Overhead trolley, 20 a year: design the bridge that carries the lift. The origin is the lift axis on the top face, with x along the jib.

- Lift cylinder on top: 45 mm collar, four M10 threads on a 72 mm square.
- Guide post's foot: M10 threads at x = 95, 195 and 285, y = ±72.
- A column with carriages passes through, from x = 110 to 230, y = ±40.
- Four welded legs, 104 mm wide, at x = ±260; outer faces at y = ±99.
- Air panel: M8 screws at x = -228, y = ±60.
- Junction box: M8 screws at x = -282, y = ±48; M16 cable glands at y = ±24.
- Hose glands: M20 at (-120, -55), M16 at (-75, -72).

Tie rods run at y = ±175. Worst loads are 2.7 kN down at the cylinder and, in a jolt, 1.7 kN m from the post's foot about y. Indoors, painted surroundings.

The frame is a beam over 520 mm between the legs, with a large hole in it. A channel of 6 mm mild steel, cut by laser and bent, gets its stiffness from two rims 55 mm deep.

It is 210 mm wide, so the legs fit between the rims and can be welded there, well clear of the tie rods. At 640 mm long it reaches past the legs.

The column's opening is 132 x 92 mm, 6 mm clear all round, so the column comes up with its carriages on. The weakest section is at this opening's edge near the cylinder: 1.7 x 364 / 520 + 0.2 = 1.4 kN m. That bends the rims' edges to about 150 MPa, below the steel's 235.

Cylinder, post and junction box are screwed from below through plain holes. The panel's screws and the glands get threads in the plate, so they need no nuts.

The part in CadQuery (millimetres):

```python
"""Trolley frame. Drawn upside down, as it is bent; turning it over about x brings it to its place."""

import cadquery as cq

ISO_PITCH = 72
ISO_COLLAR = 45
ISO_SCREWS = [(a * ISO_PITCH / 2, b * ISO_PITCH / 2) for a in (-1, 1) for b in (-1, 1)]
COLUMN_X = 150
CARRIAGE_H = 40
COLUMN_ROOM = 92
POST_SCREWS = [(x, y) for x in (-72, 72) for y in (-55, 45, 135)]
TROLLEY_L, TROLLEY_W, TROLLEY_T, TROLLEY_R, TROLLEY_RIM = 640, 210, 6, 8, 55  # it stands on four legs between the rails, so that the lift can rise past them
PANEL_X = -200
PANEL_SCREWS = [(PANEL_X - 28, y) for y in (-60, 60)]
JUNCTION_X, JUNCTION_GLAND_Y, JUNCTION_SCREW_Y = -282, 24, 48
AIR_IN_AT, AIR_OUT_AT = (-120, -55), (-75, -72)
TROLLEY_GLANDS = [AIR_OUT_AT, (JUNCTION_X, JUNCTION_GLAND_Y), (JUNCTION_X, -JUNCTION_GLAND_Y)]
CLEARANCE = {3: 3.4, 4: 4.5, 5: 5.5, 6: 6.6, 8: 9, 10: 11, 12: 13.5, 16: 17.5}


def bar(l, w, h, r):
    """A bar along x that stands on z = 0, with its two lower long edges rounded."""
    return cq.Workplane("XY").box(l, w, h, centered=(True, True, False)).edges("|X and <Z").fillet(r)


def channel(l, w, h, t, r):
    """A U of sheet that stands on z = 0, by its outside sizes; r is the inside radius."""
    inside = bar(l, w - 2 * t, h - t, r).translate((0, 0, t))
    return bar(l, w, h, r + t).cut(inside)


POST_ON_TROLLEY = [(COLUMN_X + y, -x) for x, y in POST_SCREWS]

# the column comes up through it with its carriages on
column_opening = (
    cq.Workplane("XY")
    .box(COLUMN_ROOM + CARRIAGE_H, COLUMN_ROOM, TROLLEY_T, centered=(True, True, False))
    .edges("|Z")
    .fillet(10)
    .translate((COLUMN_X + CARRIAGE_H / 2, 0, 0))
)

# the face that is the top once the frame is turned over
top = cq.Workplane(cq.Plane(origin=(0, 0, 0), xDir=(1, 0, 0), normal=(0, 0, -1)))

result = (
    channel(TROLLEY_L, TROLLEY_W, TROLLEY_RIM, TROLLEY_T, TROLLEY_R)
    .cut(column_opening)
    .copyWorkplane(top)
    .pushPoints([(0, 0)])
    .hole(ISO_COLLAR + 0.4, TROLLEY_T)
    .pushPoints(ISO_SCREWS + POST_ON_TROLLEY)
    .hole(CLEARANCE[10], TROLLEY_T)
    .pushPoints(PANEL_SCREWS)
    .hole(8, TROLLEY_T)
    .pushPoints([(JUNCTION_X, side * JUNCTION_SCREW_Y) for side in (1, -1)])
    .hole(CLEARANCE[8], TROLLEY_T)
    .pushPoints([AIR_IN_AT])
    .hole(20, TROLLEY_T)  # M20 x 1.5
    .pushPoints(TROLLEY_GLANDS)
    .hole(16, TROLLEY_T)  # M16 x 1.5
)
```
